A harvester wearing a powered arm support must be able to hit an emergency stop on his chest, and this is the housing for its switch. It closes over a base already sewn to the shoulder strap, with a flat 44 mm square and two posts, 7 mm across and 9 mm high, at opposite corners 16.5 mm from the middle each way, drilled for 2.9 × 9.5 mm tapping screws. Above that flat it holds a 16 mm panel switch with a 25 mm mushroom head, 22 mm of body behind the panel and a nut 19 mm across flats, and a 4.5 mm lead enters from one side 8 mm up, through a grommet for a 9 mm hole in a 3 mm wall. Expect rain, sweat and blows from a fist; 50 a year.

The base cannot be reached from behind once it is sewn on, so the box has to be screwed down from the front. Sintered PA12 is tough enough for blows and makes the deep screw wells without tooling.

The box is 44 mm square, to match the base, and 34 mm high. With the switch 22 mm deep, that leaves 12 mm beneath it for the lead to turn in. The walls are 3 mm, as the grommet needs, and so is the top, which has a 16.4 mm hole for the switch.

A 10 mm column stands in each of the two corners. Its foot is bored 7.6 mm wide and 9 mm deep and drops over the base's post, which locates the box. Above that is a 2 mm seat for the screw head, with a 6.4 mm well up through the top. The wells lie 23 mm from the centre, so a screwdriver passes the mushroom head and the nut has room to turn. The outer edges are rounded, since the box lies on the chest.

The part in build123d (millimetres):

```python
"""Stop box."""

from build123d import *

GROMMET_HOLE = 9
STOP_BOX = (44, 44, 34)
STOP_POST = 9
STOP_SCREWS = [(-16.5, -16.5), (16.5, 16.5)]
STOP_D = 16
CLEAR = {3: 3.4, 4: 4.5, 5: 5.5, 6: 6.6}


def at(origin, z=(0, 0, 1), x=None):
    return Plane(origin, x_dir=x, z_dir=z).location


def rod(start, along, d, length, mode=Mode.ADD):
    with Locations(at(start, along)):
        Cylinder(d / 2, length, align=(Align.CENTER, Align.CENTER, Align.MIN), mode=mode)


def bore(start, along, d, length):
    rod(start, along, d, length, Mode.SUBTRACT)


def slab(w, h, r, z=0, centre=(0, 0)):
    with BuildSketch(Plane.XY.offset(z)) as sketch:
        with Locations(centre):
            RectangleRounded(w, h, r)
    return sketch.sketch


STOP_WALL, STOP_SEAT = 3, 11

w, h, top = STOP_BOX
with BuildPart() as part:
    extrude(slab(w, h, 5), top)
    fillet(part.edges().group_by(Axis.Z)[-1], 2)
    extrude(slab(w - 2 * STOP_WALL, h - 2 * STOP_WALL, 2), top - STOP_WALL, mode=Mode.SUBTRACT)
    for x, y in STOP_SCREWS:
        rod((x, y, 0), (0, 0, 1), 10, top - 2)
        bore((x, y, 0), (0, 0, 1), 7.6, STOP_POST)
        bore((x, y, 0), (0, 0, 1), CLEAR[3], top)
        bore((x, y, STOP_SEAT), (0, 0, 1), 6.4, top)
    bore((0, 0, 0), (0, 0, 1), STOP_D + 0.4, top)
    bore((0, 0, 8), (-1, 0, 0), GROMMET_HOLE, w)

result = part.part
```
